Close the front of the robot's wrist round its turning tool flange, and carry the shaft seal there.

Datum is the end face of the wrist barrel; outward is positive. The barrel is 95 mm across with a 78 mm H7 bore, and has four M3 threads on an 86.5 mm circle, at 45° to the wrist's main planes. The flange's 40 mm spigot runs through the middle at up to 588°/s. Behind it, screw heads within a 53 mm circle reach 6 mm out, and the flange's 59 mm body reaches 3 mm.

The seal is a standard 40 × 62 × 7 mm lip seal and must run true to the spigot. The tool face lies at 23 mm, and at least 6 mm of spigot must stand free for the tool. Coolant splashes and dust are normal. Quantity: 800 a year.

Concentricity matters most, because a lip seal leaks if its seat runs out against the shaft. The cap is turned from 6061-T6, with its 77.96 mm locating spigot and 62 mm seal seat cut in one chucking. The spigot enters the barrel by 3 mm.

The height follows from what lies inside. Screw heads end at 6 mm, so the seal starts at 7 and ends at 14. A 2 mm lip with a 42 mm hole then covers it from outside. That makes 16 mm and leaves 7 mm of tool spigot free. Behind the seal the bore opens to 70 mm, clear of the 59 mm flange body.

The outside matches the barrel at 95 mm. Four M3 screws sit in 6 mm counterbores, 3.5 mm deep, so their heads lie below the face and cannot catch a tool or cable. The cap is painted like the wrist.

Left bare, the two metal faces would let coolant creep in between them and on past the spigot, which has 0.04 mm of play in the bore. So before the cap is screwed on, a thin, unbroken bead of liquid sealant goes on the barrel's clean end face, between the 78 mm bore and the screw holes, where 2 mm of flat is left beside the bore's chamfer. The lip seal goes in from behind, so whoever changes it takes the cap off, cleans both faces and lays a new bead.

The model, in build123d:

```python
"""Wrist end cap."""

import math
from collections import namedtuple
from build123d import *

J2_FORWARD, J2_HEIGHT = 50, 509
UPPER_ARM = 425
ELBOW_OFFSET = 125
FOREARM = 447
RANGES = {1: (-170, 170), 2: (-98, 80), 3: (-80, 95), 4: (-180, 180), 5: (-120, 120), 6: (-360, 360)}
SQUEEZED = 0.8
COVER_RIM, SHOULDER_D = 3, 4  # shoulder screws hold a cover's rim on foam, and set its squeeze
LEAD = 0.5  # lead-in chamfers
PLAY = 0.02  # off a spigot that goes into an H7 bore
CLEARANCE = {3: 3.4, 4: 4.5, 5: 5.5, 6: 6.6, 8: 9, 10: 11, 12: 14}
END_SCREW = {8: (3, 10), 14: (5, 16), 19: (6, 20)}  # in the tapped ends of these shafts: thread, length
SHELF_UNDER = 274
J1_FACE = 292
BOTTOM_SEAT = 24
BOX_SEAT = 239
BOX_Z = 144
BOX_FACE = 93
BOX_FLANGE = 6
BATTERY_Y = -38
BATTERY_COVER = (112, 50)
BOTTOM_T = 4
DISC_TOP = 366
TURRET_FAR = 30
J2_FACE = -61  # output face of the reducer
BLOCK_X = 16
BLOCK_BACK = -55
BLOCK_EAR = (46, 25)
BLOCK_EAR_T = 8
Ring = namedtuple("Ring", "od bore seat")
SHOULDER_RING, ELBOW_RING, RING_T = Ring(130, 68, -90), Ring(99, 46, -106), 6
J3_FACE = -76
CLAMP_Z = 163
CLAMP_SEAT = -128
CLAMP_SCREW = 47
CLAMP_T = 4
ELBOW_R = 69
ELBOW_REAR = 72
ELBOW_TOP = 191
ELBOW_NEAR = -56
ELBOW_FAR = 72
J3_MOTOR_FACE = -10
J4_FACE = -89
J4_WEB = -79
J4_PLATE_SEAT, J4_POST_Y, J4_POST_Z = -36, 50, 27
INLET = (29, 142)
INLET_PLATE = (76, 86)
INLET_T = 6
FORK_REAR = -194
FORK_NEAR = -76
FORK_FAR = 86
J5_FACE = -36
J5_PLATE_SEAT = -62
STUB_SEAT = 69
HATCH_X = -276
HATCH_SEAT = -50.5
WRIST_REAR = 63
WRIST_R = 47.5
WRIST_END = -107
WRIST_WEB = -28
CAP_H = 16
J6_FACE, J6_MOTOR_FACE, ADAPTER_T = -104, -66, 4
SEAL = (40, 62, 7)
Servo = namedtuple("Servo", "frame length flange spigot pcd m shaft shaft_l brake encoder outlet")
SERVO_750 = Servo(80, 126, 10, 70, 90, 6, 19, 35, 30, 26, "front")
SERVO_400 = Servo(60, 118, 8, 50, 70, 5, 14, 30, 26, 22, "front")
SERVO_200 = SERVO_400._replace(length=92, brake=22, encoder=20, outlet="side")
SERVO_100 = Servo(40, 95, 5, 30, 46, 4, 8, 25, 24, 22, "rear")
Reducer = namedtuple("Reducer", "out_d out_l out_pcd out_n out_m nose body flange_at flange_t od pcd n m back length shaft bore tip")
J1_REDUCER = Reducer(118, 30, 98, 8, 8, 5, 134, 26, 12, 164, 149, 12, 6, 134, 60, 54, 46, 32)
J2_REDUCER = Reducer(124, 31, 111, 16, 6, 9, 134, 40, 12, 159, 147, 16, 6, 132, 65, 30, 19, -86)
J3_REDUCER = Reducer(93, 38, 83, 16, 5, 20, 99, 36, 9, 119, 110, 12, 4, 96, 53, 24, 14, -61)
J4_REDUCER = Reducer(62, 22, 46, 8, 4, 4, 74, 14, 8, 95, 84, 12, 3, 74, 47, 26, 21, 29)
J5_REDUCER = Reducer(54, 21, 40, 12, 3, 14.5, 62, 22, 7, 78, 71, 12, 3, 54, 33, 8, 0, -53)
J6_REDUCER = Reducer(54, 14, 47, 8, 3, 4, 62, 14, 7, 78, 71, 8, 3, 54, 29, 14, 8, -34)
J1_INPUT, J4_INPUT = (68, 57), (34, 27.5)  # input end and its bolt circle
STOP_RADIUS = 124
STOP_ANGLE = 73
STOP_SEAT = 312
HOLDER = (72, 29)
HOLDER_T = 24
HOLDER_SCREWS = 48
Stop = namedtuple("Stop", "reducer screws width height turns")  # turns: of the arm against the housing, counterclockwise from the arm's side
J2_STOP = Stop(J2_REDUCER, range(10, 15), 11, 26, (-RANGES[2][1], -RANGES[2][0]))
J3_STOP = Stop(J3_REDUCER, range(2, 6), 9, 24, RANGES[3])
MODULE = 1.5
PINION_TEETH = 25
WHEEL_TEETH = 75
GEAR_CENTRES = MODULE * (PINION_TEETH + WHEEL_TEETH) / 2
WHEEL_W = 12
J1_MOTOR_FACE = 230
CASE_FLANGE = 8
J4_CENTRES = 100.4
J5_CENTRES = 130.5
PLATE_T = 6
Socket = namedtuple("Socket", "at shell hole flange screws rings male", defaults=[False])
SIGNAL_SOCKET = Socket((-38, 26), 34.9, 35.5, 41.3, 31.75, ((0, 1), (11, 6), (22, 12)))  # MIL-DTL-5015 MS3102 22-14
POWER_SOCKET = Socket((38, 26), 44.5, 45, 50.8, 39.7, ((0, 1), (10, 6), (20, 12), (30, 18)), male=True)  # MIL-DTL-5015 MS3102 28-21P
SOCKETS = (SIGNAL_SOCKET, POWER_SOCKET)
BOARD, BOARD_T, BOARD_Y, BOARD_BOSS = (124, 52), 1.6, -29, 10
Clip = namedtuple("Clip", "d reach run arc")  # rubber-lined P-clips: the bundle, from it to the screw, the rubber's straight and its arc
LARGE_CLIP = Clip(11, 13.5, 5.6, 287)
MIDDLE_CLIP = Clip(7, 12, 4.4, 278)
CLIP_T = 0.8
CLIP_LINER = 1.5
CLIP_LEGS = 1.8
WAYS = {"+X": ((1, 0, 0), (0, 1, 0)), "-X": ((-1, 0, 0), (0, 1, 0)), "+Y": ((0, 1, 0), (1, 0, 0)),
        "-Y": ((0, -1, 0), (1, 0, 0)), "+Z": ((0, 0, 1), (1, 0, 0)), "-Z": ((0, 0, -1), (1, 0, 0))}
DOWN = (Align.CENTER, Align.CENTER, Align.MAX)


def facing(way, x=0, y=0, z=0):
    """A seat: a face at x, y, z that looks the given way."""
    return Plane((x, y, z), z_dir=WAYS[way][0], x_dir=WAYS[way][1]).location


def polar(r, angle, x=0, y=0):
    return x + r * math.cos(math.radians(angle)), y + r * math.sin(math.radians(angle))


def bolt_circle(pcd, count, start=0):
    return [polar(pcd / 2, start + 360 * k / count) for k in range(count)]


def grid(w, h, x=0, y=0):
    return [(x + i * w / 2, y + j * h / 2) for i, j in ((-1, -1), (1, -1), (1, 1), (-1, 1))]


def clip_rise(clip):
    """From its seat to the middle of the bundle."""
    return clip.d / 2 + CLIP_LINER + CLIP_T


J1_AT = facing("-Z", z=J1_FACE)
J2_AT = facing("-Y", -J2_FORWARD, J2_FACE, J2_HEIGHT)
J3_AT = facing("-Y", y=J3_FACE)
J4_AT = facing("+X", J4_FACE)
J6_AT = facing("-X", J6_FACE)
J1_MOTOR_AT = facing("-Z", GEAR_CENTRES, 0, J1_MOTOR_FACE)
J2_MOTOR_AT = facing("+Y", -J2_FORWARD, TURRET_FAR, J2_HEIGHT)
J3_MOTOR_AT = facing("+Y", y=J3_MOTOR_FACE)
J4_MOTOR_AT = facing("+X", J4_PLATE_SEAT + PLATE_T, J4_CENTRES, ELBOW_OFFSET)
J5_MOTOR_AT = facing("+Y", J5_CENTRES - FOREARM, J5_PLATE_SEAT)
J6_MOTOR_AT = facing("+X", J6_MOTOR_FACE) * Rot(0, 0, 180)
J5_PLATE_AT = facing("-Y", J5_CENTRES - FOREARM, J5_PLATE_SEAT)
BOX_PAD = facing("+X", BOX_SEAT, 0, BOX_Z)
BOX_AT = BOX_PAD * Pos(0, 0, SQUEEZED)
BOX_INSIDE = BOX_FACE - 7
BOARD_AT = BOX_AT * Pos(0, BOARD_Y, BOX_INSIDE - BOARD_BOSS) * Rot(0, 180, 0)
BATTERY_AT = BOX_AT * Pos(0, BATTERY_Y, BOX_FACE)
STOP_PIN = polar(STOP_RADIUS, STOP_ANGLE)
HOLDER_AT = facing("+Y", STOP_PIN[0], STOP_PIN[1] - HOLDER_T / 2, STOP_SEAT - HOLDER[1] / 2)
BLOCK_AT = Pos(BLOCK_X, BLOCK_BACK, DISC_TOP)
INLET_AT = facing("-Y", INLET[0], ELBOW_NEAR, INLET[1])
HATCH_AT = facing("-Z", HATCH_X, 0, HATCH_SEAT)
TOP_COVER, TOP_COVER_T = (ELBOW_R + ELBOW_REAR - 1, ELBOW_FAR - ELBOW_NEAR), 5
TOP_COVER_AT = facing("+Z", ELBOW_REAR - TOP_COVER[0] / 2, ELBOW_FAR - TOP_COVER[1] / 2, ELBOW_TOP)
SHEET = 2
J1_CLIPS_Z, CLIP_SPACER = (62, 414), 20
BRACKET_T = 4
BRACKET_HOLES = [(27, -6), (27, 6)]
BRACKET_CLIP = J1_MOTOR_FACE - J1_CLIPS_Z[0]
BRACKET_AT = Pos(-clip_rise(LARGE_CLIP) - CLIP_SPACER, LARGE_CLIP.reach, J1_MOTOR_FACE) * Rot(0, 180, 0)  # it hangs from the gear case
FORK_SCREW_R = 44.3
FORK_SCREWS = [(-FOREARM - FORK_SCREW_R, 0), *grid(147, 2 * FORK_SCREW_R, -274.5)]
Bolts = namedtuple("Bolts", "m length link seat points grip shouldered washer", defaults=[False, False])


def flange_bolts(r, length, link, at, under=0, without=()):
    points = [p for k, p in enumerate(bolt_circle(r.pcd, r.n)) if k not in without]
    return Bolts(r.m, length, link, at * Pos(0, 0, -r.flange_at - r.flange_t - under), points, r.flange_t + under)


def stop_bolts(stop, length, link, at):
    r = stop.reducer
    return flange_bolts(r, length, link, at)._replace(points=[bolt_circle(r.pcd, r.n)[k] for k in stop.screws], grip=r.flange_t + stop.height)


def cover_bolts(link, at, points):
    return Bolts(3, COVER_RIM + 5, link, at, points, COVER_RIM, True)


def clip_bolt(link, at, spacer=0):
    return Bolts(5, 30 if spacer else 8, link, at, [(0, 0)], CLIP_LEGS + spacer)


def output_bolts(r, length, link, at, grip):
    return Bolts(r.out_m, length, link, at, bolt_circle(r.out_pcd, r.out_n), grip)


def motor_bolts(s, length, link, at):
    return Bolts(s.m, length, link, at, bolt_circle(s.pcd, 4, 45), s.flange)


def shaft_end(s):
    return facing("-Z", z=-s.shaft_l)


def shaft_bolt(s, link, at):
    """Draws the floor of a reducer's input onto the end of the motor's shaft."""
    m, length = END_SCREW[s.shaft]
    return Bolts(m, length, link, at * shaft_end(s), [(0, 0)], length - 2 * m)


CHEEK_CLIPS = (-366, 76, 23)
CROSSWISE = Rot(0, 0, 90)
BOLTS = {
    "under J1": clip_bolt("base", BRACKET_AT * facing("-X", z=BRACKET_CLIP), CLIP_SPACER),
    "over J1": clip_bolt("turret", facing("+Y", -LARGE_CLIP.reach, -clip_rise(LARGE_CLIP), J1_CLIPS_Z[1]) * Rot(0, 0, 180)),
    "behind J4": clip_bolt("elbow", facing("+Z", 42, 29, ELBOW_OFFSET - clip_rise(MIDDLE_CLIP)) * CROSSWISE),
    "before J4": clip_bolt("forearm", facing("-Z", -286, -MIDDLE_CLIP.reach, 35) * CROSSWISE),
    "cheek": clip_bolt("forearm", facing("+Y", *CHEEK_CLIPS) * CROSSWISE.inverse()),
    "cheek signal": clip_bolt("forearm", facing("+Y", *CHEEK_CLIPS[:2], -CHEEK_CLIPS[2]) * CROSSWISE),
    "wrist": clip_bolt("wrist", facing("+X", 36, 0, 28.5) * CROSSWISE),
    "wrist signal": clip_bolt("wrist", facing("+X", 50, 2, -26) * Rot(0, 0, -135)),
    "J1 stop": Bolts(10, 40, "base", HOLDER_AT, grid(HOLDER_SCREWS, 0)[:2], HOLDER_T),
    "J1 flange": flange_bolts(J1_REDUCER, 25, "turret", J1_AT),
    "J1 carrier": output_bolts(J1_REDUCER, 30, "base", J1_AT, J1_FACE - SHELF_UNDER),
    "J1 wheel": Bolts(4, 16, "J1 input", J1_AT * Pos(0, 0, J1_REDUCER.tip), bolt_circle(J1_INPUT[1], 6), WHEEL_W - 2),
    "J1 motor": motor_bolts(SERVO_750, 20, "base", J1_MOTOR_AT),
    "gear case": Bolts(6, 20, "base", facing("-Z", z=SHELF_UNDER), [(-66, -36), (-66, 36), (20, -73), (20, 73), (119, -49), (119, 49)], CASE_FLANGE),
    "bottom cover": Bolts(4, 12, "base", facing("-Z", z=BOTTOM_SEAT),
                          [polar(106, 150), polar(106, 210), *grid(180, 212, 100), *grid(0, 212, 100)[1:3], *grid(0, 80, 221)[1:3]], BOTTOM_T),
    "bracket": Bolts(4, 12, "base", BRACKET_AT, BRACKET_HOLES, BRACKET_T),
    "box": Bolts(4, 16, "base", BOX_PAD, grid(176, 120), BOX_FLANGE),
    "sockets": Bolts(3, 10, "base", BOX_AT * Pos(0, 0, BOX_FACE), [p for s in SOCKETS for p in grid(s.screws, s.screws, *s.at)], 3 + SQUEEZED),
    "battery cover": Bolts(3, 10, "base", BATTERY_AT, grid(BATTERY_COVER[0] - 12, BATTERY_COVER[1] - 14), COVER_RIM),
    "board": Bolts(3, 8, "base", BOARD_AT, grid(BOARD[0] - 10, BOARD[1] - 10), BOARD_T),
    "J2 flange": flange_bolts(J2_REDUCER, 25, "turret", J2_AT, without=J2_STOP.screws),
    "J2 stop": stop_bolts(J2_STOP, 50, "turret", J2_AT),
    "J2 output": output_bolts(J2_REDUCER, 45, "upper arm", facing("-Y", y=J2_FACE), J2_FACE - SHOULDER_RING.seat + RING_T),
    "J2 motor": motor_bolts(SERVO_750, 20, "turret", J2_MOTOR_AT),
    "J2 shaft": shaft_bolt(SERVO_750, "J2 rotor", J2_MOTOR_AT),
    "J2 cover": cover_bolts("turret", J2_MOTOR_AT, [(0, -58), (-58, -40), (58, -40), (-58, 48), (58, 48), (121, 80), (-31, 124), (121, 124)]),
    "block": Bolts(5, 14, "turret", BLOCK_AT, [(-45, -48), (45, -48)], 5),
    "block ear": Bolts(5, 16, "turret", BLOCK_AT * facing("-Y"), [BLOCK_EAR], BLOCK_EAR_T),
    "clamp": Bolts(5, 16, "upper arm", facing("-Y", 0, CLAMP_SEAT, CLAMP_Z), [(CLAMP_SCREW, 0)], CLAMP_T),
    "J3 flange": flange_bolts(J3_REDUCER, 16, "elbow", J3_AT, without=J3_STOP.screws),
    "J3 stop": stop_bolts(J3_STOP, 40, "elbow", J3_AT),
    "J3 output": output_bolts(J3_REDUCER, 45, "upper arm", facing("-Y", 0, J3_FACE, UPPER_ARM), J3_FACE - ELBOW_RING.seat + RING_T),
    "J3 motor": motor_bolts(SERVO_400, 16, "elbow", J3_MOTOR_AT),
    "J3 shaft": shaft_bolt(SERVO_400, "J3 rotor", J3_MOTOR_AT),
    "inlet": Bolts(4, 12, "elbow", INLET_AT, grid(INLET_PLATE[0] - 16, INLET_PLATE[1] - 12), INLET_T),
    "top cover": Bolts(4, 12, "elbow", TOP_COVER_AT, grid(TOP_COVER[0] - 28, TOP_COVER[1] - 28), TOP_COVER_T),
    "J4 flange": flange_bolts(J4_REDUCER, 16, "forearm", J4_AT),
    "J4 output": output_bolts(J4_REDUCER, 16, "elbow", Pos(0, 0, ELBOW_OFFSET) * J4_AT, J4_WEB - J4_FACE),
    "J4 tube": Bolts(3, 6, "forearm", facing("-X", J4_FACE - J4_REDUCER.length), bolt_circle(32, 4, 45), 3),
    "J4 pulley": Bolts(3, 20, "J4 input", J4_AT * Pos(0, 0, J4_REDUCER.tip), bolt_circle(J4_INPUT[1], 6), 14.5),
    "J4 motor": motor_bolts(SERVO_200, 14, "elbow", J4_MOTOR_AT),
    "J4 plate": Bolts(5, 16, "elbow", facing("+X", J4_PLATE_SEAT, J4_POST_Y, ELBOW_OFFSET), [(0, -J4_POST_Z), (0, J4_POST_Z)], PLATE_T, washer=True),
    "J5 flange": Bolts(3, 12, "forearm", facing("-Y", -FOREARM, J5_FACE - J5_REDUCER.flange_at), bolt_circle(J5_REDUCER.pcd, J5_REDUCER.n), J5_REDUCER.flange_t),
    "J5 output": output_bolts(J5_REDUCER, 12, "wrist", facing("+Y", y=J5_FACE), WRIST_WEB - J5_FACE),
    "J5 motor": motor_bolts(SERVO_100, 12, "forearm", J5_MOTOR_AT),
    "J5 plate": Bolts(4, 14, "forearm", J5_PLATE_AT, grid(80, 44, 12.5), PLATE_T, washer=True),
    "J5 draw": Bolts(3, 35, "forearm", facing("+X", FORK_REAR - 32, J5_PLATE_SEAT - PLATE_T / 2), [(0, 0)], 28),
    "stub": Bolts(4, 10, "forearm", facing("+Y", -FOREARM, STUB_SEAT), bolt_circle(65, 4, 45), 4),
    "belt cover": cover_bolts("forearm", facing("-Y", y=FORK_NEAR), FORK_SCREWS),
    "cheek cover": cover_bolts("forearm", facing("+Y", y=FORK_FAR), FORK_SCREWS),
    "hatch": cover_bolts("forearm", HATCH_AT, grid(136, 78)),
    "J6 flange": flange_bolts(J6_REDUCER, 16, "wrist", J6_AT, ADAPTER_T),
    "J6 motor": motor_bolts(SERVO_100, 12, "wrist", J6_MOTOR_AT),
    "J6 shaft": shaft_bolt(SERVO_100, "J6 rotor", J6_MOTOR_AT),
    "tool flange": output_bolts(J6_REDUCER, 12, "flange", J6_AT, 6),
    "end cap": Bolts(3, 20, "wrist", facing("-X", WRIST_END), bolt_circle(86.5, 4, 45), CAP_H - 3.5),
    "wrist cover": Bolts(3, 8, "wrist", facing("+X", WRIST_REAR), grid(70, 70), SHEET),
}


def outline(*corners):
    """A sketch through corners (x, y) or (x, y, radius)."""
    with BuildSketch() as sketch:
        points = [c[:2] for c in corners]
        turning = sum(a[0] * b[1] - a[1] * b[0] for a, b in zip(points, points[1:] + points[:1]))
        Polygon(*(points if turning > 0 else points[::-1]), align=None)
        for x, y, *radius in corners:
            if radius and radius[0]:
                fillet(sketch.vertices().sort_by_distance((x, y))[0], radius[0])
    return sketch.sketch


def turned(*corners):
    """Corners (radius, z) revolved about z."""
    with BuildPart() as body:
        revolve(Plane.XZ * outline(*corners), Axis.Z)
    return body.part


def drill(seat, points, d, depth, above=0):
    with Locations(*[seat * Pos(x, y, above) for x, y in points]):
        Cylinder(d / 2, depth + above, align=DOWN, mode=Mode.SUBTRACT)


def clear_size(b):
    return CLEARANCE[SHOULDER_D if b.shouldered else b.m]


def clear(b, above=0):
    drill(b.seat * Pos(0, 0, b.grip), b.points, clear_size(b), b.grip, above)


def own(name):
    """A screwed joint as seen from the piece that lies on its seat."""
    return BOLTS[name]._replace(seat=Location())


def lathe(profile):
    return turned(*profile[0], *profile[1][::-1])


def end_cap_profile():
    spigot, seat = (J6_REDUCER.od - 2 * PLAY) / 2, CAP_H - 2
    return ([(spigot - LEAD, -3), (spigot, LEAD - 3), (spigot, 0), (WRIST_R - 0.8, 0), (WRIST_R, 0.8), (WRIST_R, CAP_H - LEAD), (WRIST_R - LEAD, CAP_H)],
            [(35, -3), (35, seat - SEAL[2] - 1), (SEAL[1] / 2 + LEAD, seat - SEAL[2] - 1), (SEAL[1] / 2, seat - SEAL[2]), (SEAL[1] / 2, seat),
             (SEAL[0] / 2 + 1, seat), (SEAL[0] / 2 + 1, CAP_H)])


# Liquid sealant lies under the cap's face, between the barrel's bore and the screw holes
with BuildPart() as cap:
    add(lathe(end_cap_profile()))
    clear(own("end cap"))
    drill(Pos(0, 0, CAP_H), BOLTS["end cap"].points, 6, CAP_H - BOLTS["end cap"].grip)

result = cap.part
```
